Design the bar that holds sheet-metal strip still on a steel block while a feeder goes back for more. The datum is the block's top face, midway between two studs.

The studs stand 83.5 mm to each side. They are 16 mm thick up to a shoulder 3 mm above the datum, with a small fillet there, and 12 mm for 41 mm above it, with an M12 thread on the last 26. Each takes a washer 6 mm thick and a nut 12 mm high on top of the bar. The studs pull the bar down 3 mm and lift it again, 125 times a minute at a feed of 110 mm, and faster at shorter ones.

At the highest air pressure they pull with 1.22 kN together. The strip is up to 150 mm wide and 2 mm thick, but may be a narrow one in the middle. It is oily and has sharp edges. The block is 220 mm wide, and 70 mm along the strip is free. Build quantity is 300 a year.

A narrow strip in the middle is the hard case, because the bar then bends between the studs. At 45 × 15 mm in section it sees 610 N × 83.5 mm = 51 N m, or 30 MPa, and bends about 0.04 mm. The studs would allow up to 23 mm of thickness, but 15 is stiff enough.

Strip edges rub the underside, so the bar is tool steel, hardened, then ground flat on both faces. It is milled from flat stock, 218 mm long, which leaves 25.5 mm from each hole's centre to the end.

The holes are 12.3 mm for the M12 threads, so the bar rests on the 16 mm shoulders. Both ends of each hole are countersunk; the lower one clears the fillet, and the bar sits flat. The edges round both faces have 0.5 mm chamfers; the four upright corners are drawn sharp, and are broken by hand before hardening.

CAD program (build123d, mm):

```python
"""Clamp bar. Z = 0 is its underside, 3 mm above the block's top face when the bar is up; X runs along the strip."""

import math
from collections import namedtuple
from build123d import *

PZ = (0, 0, 1)
NZ = (0, 0, -1)
SIDES = (-1, 1)
ON_BASE = (Align.CENTER, Align.CENTER, Align.MIN)
CUT = Mode.SUBTRACT
EDGE = 0.5
DRILL_POINT = 140
Hole = namedtuple("Hole", "name way spots d depth thread length mouth flat", defaults=(None, 0, 0, False))
CLAMP_Y = 83.5
BAR_L = 45
BAR_W = 218
BAR_T = 15
BAR_HOLE_D = 12.3
BAR_HOLES = [Hole("stud holes", NZ, [(0, s * CLAMP_Y, BAR_T) for s in SIDES], BAR_HOLE_D, BAR_T + 1, mouth=BAR_HOLE_D + 2 * EDGE)]


def revolved(points, mode=Mode.ADD, on=Plane.XY):
    """A half section of (radius, height) points, turned about the plane's normal."""
    with BuildSketch(Plane(on.origin, on.x_dir, -on.y_dir), mode=Mode.PRIVATE) as section:
        Polygon(*points, align=None)
    revolve(section.sketch, Axis(on.origin, on.z_dir), mode=mode)


def point_length(d):
    return d / 2 / math.tan(math.radians(DRILL_POINT / 2))


def countersink(at, way, mouth):
    revolved([(0, 0), (mouth / 2, 0), (0, mouth / 2)], CUT, Plane(at, z_dir=way))


def drill(*holes):
    """Cuts each hole with its thread, drill point and countersink."""
    for hole in holes:
        r = hole.d / 2
        first = hole.thread.d / 2 if hole.thread else r
        mouth = [(hole.mouth / 2, 0), (first, hole.mouth / 2 - first)] if hole.mouth else [(first, -1)]
        thread = [(first, hole.length), (r, hole.length)] if hole.thread else []
        tip = hole.depth + (0 if hole.flat else point_length(hole.d))
        for spot in hole.spots:
            revolved([(0, mouth[0][1]), *mouth, *thread, (r, hole.depth), (0, tip)], CUT, Plane(spot, z_dir=hole.way))


def block(length, width, z0, z1, mode=Mode.ADD):
    with Locations((0, 0, z0)):
        Box(length, width, z1 - z0, align=ON_BASE, mode=mode)


with BuildPart() as bar:
    block(BAR_L, BAR_W, 0, BAR_T)
    chamfer(bar.edges().filter_by(Plane.XY), EDGE)
    drill(*BAR_HOLES)
    for s in SIDES:  # clear of the fillet at the stem's shoulder
        countersink((0, s * CLAMP_Y, 0), PZ, BAR_HOLE_D + 2 * EDGE)

result = bar.part
```
